A robot's harness rises through a fixed steel pipe in its base and twists there as the arm swings. The pipe needs a lining that protects the harness.

- Pipe: bore 45 mm, 124 mm long. Its top face is 48.5 mm across.
- Above the pipe's foot the lining must stay put without screws being reachable.
- Round the pipe's top, a 56 mm hole in the turret turns with the arm.
- Below the pipe, the base continues with a 50 mm hole, 14 mm deep.
- Harness: wires, screened cables and two air hoses, about 35 mm across, twisting ±170° all day.
- It must not be cut or chafed at either end.
- 1,500 a year.

The harness rubs on the whole length and bends over both ends, so I want a slippery plastic with round mouths. Acetal turns cleanly from tube, and at 1,500 a year that saves a mould.

The bore is 39 mm, which leaves 2 mm round the harness. The top mouth has a 4 mm radius, the lower one 2 mm, because the wall there is only 2.8 mm.

The liner holds itself by a press fit. Only its top 30 mm is 45.2 mm across, 0.2 over the pipe's bore. The rest is 44.6 mm and slides in freely, so the press stroke is short. A 50 mm collar, 5 mm thick, stops it on the pipe's top face and covers that edge. It stays 3 mm clear of the turning hole. The lower end stands 6 mm out of the pipe, so the harness never touches the steel rim.

The model, in CadQuery:

```python
"""Pipe liner. z runs up from the base's underside: the pipe's foot is at z = 202, its top face at z = 326."""

import cadquery as cq

LEAD = 0.5  # lead-in chamfer

J1_FLANGE = 51
J1_PROUD = 6
J1_FACE = 268  # where the turret sits on the reducer's case
J1_HUB = J1_FACE - J1_FLANGE - J1_PROUD
PIPE_FOOT = J1_HUB - 9
PIPE_TRACK = 52
PIPE_BORE = 45
PIPE_TOP = 326

start, end = PIPE_FOOT - 6, PIPE_TOP + 5
bore = 39 / 2
body = (PIPE_BORE - 0.4) / 2
seat = (PIPE_BORE + 0.2) / 2
collar = (PIPE_TRACK - 2) / 2
mouths = (2, 4)

result = (
    cq.Workplane("XZ")
    .polyline([
        (bore, start),
        (body - LEAD, start),
        (body, start + LEAD),
        (body, PIPE_TOP - 30),
        (seat, PIPE_TOP - 30),
        (seat, PIPE_TOP),
        (collar - LEAD, PIPE_TOP),
        (collar, PIPE_TOP + LEAD),
        (collar, end - LEAD),
        (collar - LEAD, end),
        (bore, end),
    ])
    .close()
    .revolve(360, (0, 0, 0), (0, 1, 0))
    .faces("<Z").edges(cq.selectors.RadiusNthSelector(0)).fillet(mouths[0])
    .faces(">Z").edges(cq.selectors.RadiusNthSelector(0)).fillet(mouths[1])
)
```
